Above a robot's depth camera, the nose has to be closed and the roof plate's front edge held. From the robot's centre on the floor, x rearward and z up, the camera is a bar 165 mm wide, 30 high and 38 deep with 12 mm corners, its front at x −164 and its middle at z 88.5; its 3.5 mm lead leaves rearward at y 0 and z 84, through an opening 18 mm wide that reaches up to z 90. Below, the front panel ends at z 88 with M3 threads at (−111, ±66); above, the roof lies at z 108 with a rim of 150 mm radius and M3 holes over those threads and at (−133, −37). The side panels end at x −122, and the body's outside has a radius of 162 mm up to z 94, then tapers to the roof's rim; at each front corner an upright facet cuts it back, which starts at (−114, ±106) and runs forward and inward at 22° to the x axis. Forty a year are needed, for indoor use.

At 40 a year this shape is a print, in PETG, upside down on its flat upper rim. Two long screws from the roof pass through 3.4 mm holes into the front panel and clamp the cap between them. It touches the panel only on two 9 mm bosses, 1 mm high, so an uneven print edge shows as an even seam instead of rocking.

The camera bed is 0.3 mm larger than the camera all round, which leaves 4.2 mm of height under the roof. The third screw's boss has to fit in that, so it takes a short 3 mm insert, and a rib ties it to the 3.8 mm wall behind the camera. Where the tapered skin meets the flat bed, the lip would end in a sharp edge; I cut it back to 152.5 mm radius, which leaves a blunt face 1.3 mm high. A shallow notch in the rear wall, 1 mm deep, is the top of the lead's opening.

The part in CadQuery (millimetres):

```python
"""Front cap."""

import cadquery as cq

M3_CLEAR = 3.4
INSERT_D = 4
INSERT_HOLE = 7
BOSS_D = 9
FIT, SEAM = 0.3, 0.2
WHEEL_D = 97
WHEELBASE = 162
AXLE_Z = WHEEL_D / 2
PLATE_R = 150
PLATE_HALF = 92
FLOOR_Z, ROOF_Z = 37, 108
BODY_R, BODY_HALF, BEVEL = 162, 106, 14
ROOM_R, ROOM_RIM_R, RIM_BLUNT = 158, 145, 1
FACET_X, FACET_ANGLE, SIDE_END = 114, 22, 122
ARCH_R, ARCH_FLOOR_R, ARCH_DEPTH = 57, 46, 6
NOSE_ARCH_R, NOSE_ARCH_DEPTH = 55, 11  # where the arches run on into the front panel
NOSE_POST = (-111, 66)
CAP_Z = 88
CAP_GAP = 1
CAP_LIP_R = 152.5
CAP_SCREW = (-133, -37)
MID_Z = (FLOOR_Z + ROOF_Z) / 2
CAMERA_X, CAMERA_Z, CAMERA_W, CAMERA_H, CAMERA_DEEP, CAMERA_CORNER = -164, 88.5, 165, 30, 38, 12
SIDES = (-1, 1)

NOSE_POSTS = [(NOSE_POST[0], side * NOSE_POST[1]) for side in SIDES]
BULKHEAD_X = CAMERA_X + CAMERA_DEEP


def block(x0, x1, y0, y1, z0, z1):
    return (
        cq.Workplane("XY")
        .box(abs(x1 - x0), abs(y1 - y0), abs(z1 - z0))
        .translate(((x0 + x1) / 2, (y0 + y1) / 2, (z0 + z1) / 2))
    )


def drum(radius, rim_r):
    """A drum, bevelled above and below."""
    low, high = FLOOR_Z + BEVEL, ROOF_Z - BEVEL
    return (
        cq.Workplane("XZ")
        .polyline([(0, FLOOR_Z), (rim_r, FLOOR_Z), (radius, low), (radius, high), (rim_r, ROOF_Z), (0, ROOF_Z)])
        .close()
        .revolve(360, (0, 0), (0, 1))
    )


def arch(side, depth, outer_r, height):
    """A wheel arch, opening outwards from its floor."""
    floor = cq.Vector(-WHEELBASE / 2, side * (BODY_HALF - depth), AXLE_Z)
    return cq.Workplane(obj=cq.Solid.makeCone(ARCH_FLOOR_R, outer_r, height, floor, cq.Vector(0, side, 0)))


def skin():
    """The outside of the body, with its front corner facets and wheel arches."""
    edge = [(PLATE_HALF, FLOOR_Z), (BODY_HALF, FLOOR_Z + BEVEL), (BODY_HALF, ROOF_Z - BEVEL), (PLATE_HALF, ROOF_Z)]
    flats = (
        cq.Workplane("YZ")
        .polyline(edge + [(-y, z) for y, z in reversed(edge)])
        .close()
        .extrude(BODY_R + 1, both=True)
    )
    body = drum(BODY_R, PLATE_R).intersect(flats)
    for side in SIDES:
        facet = (
            cq.Workplane("XY")
            .box(60, 10, 80, centered=(True, False, True))
            .rotate((0, 0, 0), (0, 0, 1), 90 - 90 * side + side * FACET_ANGLE)
            .translate((-FACET_X, side * BODY_HALF, MID_Z))
        )
        body = body.cut(facet)
        body = body.cut(arch(side, ARCH_DEPTH, 2 * ARCH_R - ARCH_FLOOR_R, 2 * ARCH_DEPTH))
    return body


def room():
    """The inside of the body; the rims end blunt."""
    rim = (
        cq.Workplane("XY", origin=(0, 0, FLOOR_Z))
        .circle(ROOM_RIM_R + RIM_BLUNT)
        .extrude(ROOF_Z - FLOOR_Z)
    )
    return drum(ROOM_R, ROOM_RIM_R).union(rim)


def post(x, y, to_x, z0, z1):
    """A screw boss with its rib to the wall."""
    boss = cq.Workplane("XY", origin=(x, y, z0)).circle(BOSS_D / 2).extrude(z1 - z0)
    return boss.union(block(x, to_x, y - BOSS_D / 4, y + BOSS_D / 4, z0, z1))


# the room between the filled corners, in front of the bulkhead
pocket = room().intersect(block(-BODY_R, BULKHEAD_X, -62, 62, FLOOR_Z, ROOF_Z))
cap = skin().cut(pocket)
for side in SIDES:
    cap = cap.cut(arch(side, NOSE_ARCH_DEPTH, NOSE_ARCH_R, NOSE_ARCH_DEPTH))
cap = cap.intersect(block(-200, -SIDE_END - SEAM, -110, 110, CAP_Z + CAP_GAP, 120))
for x, y in NOSE_POSTS:
    cap = cap.union(post(x, y, BULKHEAD_X + 1, CAP_Z + CAP_GAP, ROOF_Z))

camera = (
    cq.Workplane("YZ", origin=(BULKHEAD_X, 0, CAMERA_Z))
    .rect(CAMERA_W + 2 * FIT, CAMERA_H + 2 * FIT)
    .extrude(-CAMERA_DEEP - 5)
    .edges("|X")
    .fillet(CAMERA_CORNER + FIT)
)
cap = cap.cut(camera)
cap = cap.cut(block(BULKHEAD_X - 1, BULKHEAD_X + 5, -9, 9, CAP_Z - 12, CAP_Z + 2))  # camera lead

# a blunt lip over the camera
lip = (
    cq.Workplane("XY", origin=(0, 0, CAMERA_Z))
    .rect(2 * BODY_R, CAMERA_W - CAMERA_CORNER)
    .extrude(ROOF_Z - CAMERA_Z)
    .cut(cq.Workplane("XY", origin=(0, 0, CAMERA_Z)).circle(CAP_LIP_R).extrude(ROOF_Z - CAMERA_Z))
)
cap = cap.cut(lip)

heads = cq.Workplane("XY", origin=(0, 0, CAP_Z)).pushPoints(NOSE_POSTS).circle(BOSS_D / 2).extrude(CAP_GAP)
cap = cap.union(heads)
cap = cap.union(post(*CAP_SCREW, BULKHEAD_X + 1, CAMERA_Z + CAMERA_H / 2 + FIT, ROOF_Z))

roof = cq.Workplane("XY", origin=(0, 0, ROOF_Z))
cap = cap.copyWorkplane(roof).pushPoints(NOSE_POSTS).hole(M3_CLEAR)
cap = cap.copyWorkplane(roof).pushPoints([CAP_SCREW]).hole(INSERT_D, INSERT_HOLE)

result = cap
```
